A 0.8 kg battery is strapped onto the metal deck of a quadcopter, and something has to stop it from sliding and from resting on the screw heads; the yearly need is 1,500. The deck is 32 mm wide, and along it, with y aft in mm, a camera mount ends at y = -42.5, while button heads 5.7 mm across and 1.65 mm high stand at (±10, 39) and (±12.5, 118). At full thrust the pack presses down with 53 N, in sun, damp and cold.

Grip and a little height are all that's asked, so this is a flat piece of self-adhesive rubber. EPDM stands sun and damp. At 2 mm it is 0.35 mm higher than the screw heads, and 53 N over some 3,450 mm² is only 0.015 MPa, so the pack's weight doesn't press it down to them.

The pad is 31.2 mm wide, just inside the deck's edges, and runs from y = -42 to 110.5, short of the last screws. At the middle pair it narrows to 12.6 mm and passes between the heads with 0.8 mm to spare on each side. Twelve slots in two rows take out rubber and so mass. A steel-rule die cuts slots and outline in one stroke, so they add no work.

The model, in build123d:

```python
"""Battery pad."""

import math
from build123d import *

PAD_T = 2
CORNER_R = 1.6
PAD_OUTLINE = [(15.6, -42), (15.6, 29.5), (6.3, 32, 2), (6.3, 42.5, 2), (15.6, 44), (15.6, 108), (8, 110.5)]
PAD_SLOT_X = (2.8, 8.3)
PAD_SLOTS = [(-39, -38, -32, -34), (-30, -28, -11, -8.5), (-4.5, -7, 18, 16),
             (45, 46.5, 53.5, 51.5), (55.5, 57.5, 74.5, 77), (81, 78.5, 103, 101)]  # y of the four corners


def flipped(corners):
    return [(-x, *rest) for x, *rest in reversed(corners)]


def whole(half):
    return half + flipped(half)


def outline(corners, radius=CORNER_R):
    """A polygon with rounded corners."""
    with BuildSketch() as sketch:
        Polygon(*[c[:2] for c in corners], align=None)
        radii = {c[:2]: c[2] if len(c) > 2 else radius for c in corners}
        for r in sorted(set(radii.values()) - {0}):
            fillet([v for v in sketch.vertices() if any(math.dist((v.X, v.Y), at) < 1e-4 for at in radii if radii[at] == r)], r)
    return sketch.sketch


def pad_slots():
    inner, outer = PAD_SLOT_X
    right = [[(inner, a, 1), (outer, b, 1), (outer, c, 1), (inner, d, 1)] for a, b, c, d in PAD_SLOTS]
    return right + [flipped(slot) for slot in right]


with BuildPart() as pad:
    with BuildSketch():
        add(outline(whole(PAD_OUTLINE)))
        add([outline(slot) for slot in pad_slots()], mode=Mode.SUBTRACT)
    extrude(amount=PAD_T)

result = pad.part
```
